In a thermal mass flow sensor for hydrogen, a small share of the gas runs through a heated tube. Two windings on the tube warm it, and the flow shifts heat from the first to the second. Design the tube. Heights are from the underside of the sensor base.

- Base: 10 mm thick, with two upright 0.75 mm sockets 22 mm apart. Seal at the underside.
- Windings: two, each 6.2 mm long and 1 mm apart, on a level run centred between the sockets at height 21 mm.
- A copper strap, 0.6 mm thick, touches both legs at height 16.5 mm.
- Case: the legs rise through a slot 24 × 2 mm up to height 15 mm, then a cavity 25 × 5 mm up to 28 mm.
- Flow: 12 sccm of hydrogen at full scale, laminar, so that it keeps a fixed ratio to a laminar bypass.
- 10 bar; only metal may touch the gas.
- Quantity: 4,000 a year.

Heat has to pass quickly between winding and gas but slowly along the tube, which calls for a thin wall in a poorly conducting metal. I use 316L tube, 0.7 mm outside and 0.4 mm bore. It also welds into the base and is safe in hydrogen.

At 12 sccm, or 1.8 × 10⁻⁸ kg/s, the Reynolds number is 4 × 1.8 × 10⁻⁸ / (π × 0.0004 × 8.8 × 10⁻⁶), about 6.5. The flow is therefore well inside laminar.

Pressure hardly matters to the 0.15 mm wall: 10 bar gives 1 × 0.2 / 0.15 = 1.3 MPa.

The tube is bent into a square arch with two 3 mm radii, just over four times its diameter. They leave 16 mm of straight tube on top. The windings and their gap need 13.4 mm, so each stops 1.3 mm before a bend. They are wound while the tube is still straight and can spin, and the legs are bent afterwards.

The part in build123d (millimetres):

```python
"""Capillary."""

from build123d import *

CAPILLARY_D = 0.7
CAPILLARY_BORE = 0.4
CAPILLARY_SPAN, CAPILLARY_H, CAPILLARY_R = 22, 21, 3

leg = CAPILLARY_SPAN / 2
with BuildPart() as capillary:
    with BuildLine(Plane.YZ):
        FilletPolyline((-leg, 0), (-leg, CAPILLARY_H), (leg, CAPILLARY_H), (leg, 0), radius=CAPILLARY_R)
    with BuildSketch(), Locations((0, -leg)):
        Circle(CAPILLARY_D / 2)
        Circle(CAPILLARY_BORE / 2, mode=Mode.SUBTRACT)
    sweep()

result = capillary.part
```
